A toy's horn works as a push button. This part joins it, through the shell, to a switch below. Datum: the underside of the well's floor on the slide's axis; z up, button released.

- Guide in the ABS shell: bore 5.4 mm up to z 2.8, then 4.6 mm with a flat 1.8 mm from the axis, narrowing by 0.07 mm a side up to z 10
- Horn: a socket from z 11.0 to 12.4, 4.36 mm with a flat at 1.68 mm; above it a pilot hole for a 1.7 x 16 mm tapping screw, head 3.2 x 1.4 mm
- Switch: button top at z -1.8, body top at z -2.3
- A bought rubber pad, 4 mm across and 1.5 mm high, must touch the button after 0.2 mm
- Travel 0.9 mm down
- It keeps the horn in against a 90 N pull; the horn's twist is taken elsewhere
- No grease; 100,000 a year

Acetal slides on ABS without grease, so the plunger is moulded in it, parted on its flange.

The flange, 7.2 mm across, stops under the shell and holds the horn in. At 90 N its root shears at 90 / (π x 5.2 x 1.1) = 5 MPa. It is 1.1 mm thick because the switch is close: fully pressed, it stays 0.3 mm above the switch's body.

The screw goes up through the middle. Its head needs a 3.4 mm counterbore, so the lowest part of the stem is widened to 5.2 mm, which leaves 0.9 mm of wall. Above that the stem starts at 4.4 mm with a flat, narrows as the guide does, and keeps 0.1 mm of play in it. The flat also sets its angle in the horn's socket.

The pad plugs the same counterbore from below. The hole is 3.7 mm there, 0.3 mm under the pad's size, so it grips without glue. Its depth leaves the pad's face at z -1.6, 0.2 mm above the button.

The model, in build123d:

```python
"""Horn plunger. A screw runs up through it into the horn, and the pad plugs its counterbore.

The brief's z 0, the underside of the well's floor, is z = 26.7 (CUP_Z) here."""

from build123d import *

WELL_Z = 28.7
WELL_T = 2
CUP_Z = WELL_Z - WELL_T
PLUNGER_D = 4.4
PLUNGER_FLAT = 1.7
PLUNGER_TOP = 39.1
LAND_D = 5.2
LAND_Z = 29.3
FLANGE_D = 7.2
FLANGE_T = 1.1
HORN_SCREW_Z = 28.05
PAD_D = 4
PAD_TOP = 26.6
PAD_GRIP = 0.3
CLEAR_D = 1.9
HEAD_ROOM = 3.6
UP = (Align.CENTER, Align.CENTER, Align.MIN)


def level(z):
    return Plane.XY.offset(z)


def keyed_round(play):
    """The plunger's section: round, with a flat on the +Y side."""
    with BuildSketch() as sketch:
        Circle(PLUNGER_D / 2 + play)
        split(bisect_by=Plane.XZ.offset(-PLUNGER_FLAT - play))
    return sketch.sketch


with BuildPart() as part:
    with Locations((0, 0, CUP_Z - FLANGE_T)):
        Cylinder(FLANGE_D / 2, FLANGE_T, align=UP)
    with Locations((0, 0, CUP_Z)):
        Cone(LAND_D / 2, LAND_D / 2 - 0.03, LAND_Z - CUP_Z, align=UP)
    with BuildSketch(level(LAND_Z)):
        add(keyed_round(0))
    extrude(amount=PLUNGER_TOP - LAND_Z, taper=0.55)
    chamfer(part.faces().sort_by(Axis.Z)[-1].edges(), 0.3)
    with Locations((0, 0, HORN_SCREW_Z)):
        Cone(CLEAR_D / 2 - 0.03, CLEAR_D / 2 + 0.07, PLUNGER_TOP - HORN_SCREW_Z, align=UP, mode=Mode.SUBTRACT)
    with Locations((0, 0, CUP_Z - FLANGE_T)):
        Cylinder(HEAD_ROOM / 2 - 0.1, HORN_SCREW_Z - CUP_Z + FLANGE_T, align=UP, mode=Mode.SUBTRACT)
        Cylinder((PAD_D - PAD_GRIP) / 2, PAD_TOP - CUP_Z + FLANGE_T, align=UP, mode=Mode.SUBTRACT)
        Cone(PAD_D / 2 + 0.15, (PAD_D - PAD_GRIP) / 2, 0.3, align=UP, mode=Mode.SUBTRACT)

result = part.part
```
